- Limits how far a sheet folder's leaf swings, at any chosen angle up to 150 degrees. It is turned by hand about the leaf's hinge axis, and held by friction.
- Pivot: a fixed 20 mm stub. The lever is squeezed between a hexagon's face and a thin M20 nut, both 30 mm across flats. The nut is tightened to 160 N m.
- It carries a stop pin, 18 mm in diameter and 45 mm long, with a 12 mm spigot. The pin points inward, parallel to the axis.
- The pin meets a block on the leaf. The block's face is parallel to the axis, 16 mm off it, and reaches from 28 to 108 mm out. Contact is centred 36.5 mm inward of the lever.
- Load: one person's 250 N on a handle 369 mm from the axis, or 92 N m.
- 300 a year; damp containers.

The difficulty is twist, since the leaf strikes the pin well to one side of the lever. With 70 mm between centres, the pin meets the leaf's block 65 mm out, near its middle. The force across the lever is 92 / 0.07 = 1.3 kN. It acts 39.5 mm from the middle of the plate, which gives 52 N m of twist.

Beside the pin the lever is 6 mm thick and about 24 mm wide. The shear there is about 215 MPa, more than S355 takes before it yields. So the lever is 42CrMo4 plate, cut by laser, welded to its pin, and hardened and tempered together with it.

The hub is 38 mm across and covers the whole nut, corners included, so the full clamping face gives friction. At 160 N m the nut presses with about 45 kN. With a friction of 0.14 at a mean radius of 12 mm, the two faces hold about 150 N m, against the load's 92. Its 20.3 mm bore turns on the stub. The tip has an 11 mm radius, which leaves 4.9 mm round the spigot's 12.2 mm hole. Black powder coat keeps off rust. Both faces of the hub are masked 32 mm across, since a coat under the nut would creep and let the lever slip.

The part in CadQuery (millimetres):

```python
"""Limiter lever."""

from math import acos, cos, degrees, radians, sin
import cadquery as cq

STUB_HOLE_D = 20.3
LIMITER_T = 6
LIMITER_REACH = 70
LIMITER_HUB_R = 19
LIMITER_TIP_R = 11
LIMITER_HOLE_D = 12.2


def polar(origin, length, angle):
    """The point at that length and angle from origin, in a plane."""
    return origin[0] + length * cos(radians(angle)), origin[1] + length * sin(radians(angle))


hub, tip, end = LIMITER_HUB_R, LIMITER_TIP_R, (LIMITER_REACH, 0)
flank = degrees(acos((hub - tip) / LIMITER_REACH))

result = (
    cq.Workplane("XY")
    .moveTo(*polar((0, 0), hub, flank))
    .threePointArc((-hub, 0), polar((0, 0), hub, -flank))
    .lineTo(*polar(end, tip, -flank))
    .threePointArc((LIMITER_REACH + tip, 0), polar(end, tip, flank))
    .close()
    .moveTo(0, 0)
    .circle(STUB_HOLE_D / 2)
    .moveTo(*end)
    .circle(LIMITER_HOLE_D / 2)
    .extrude(LIMITER_T)
)
```
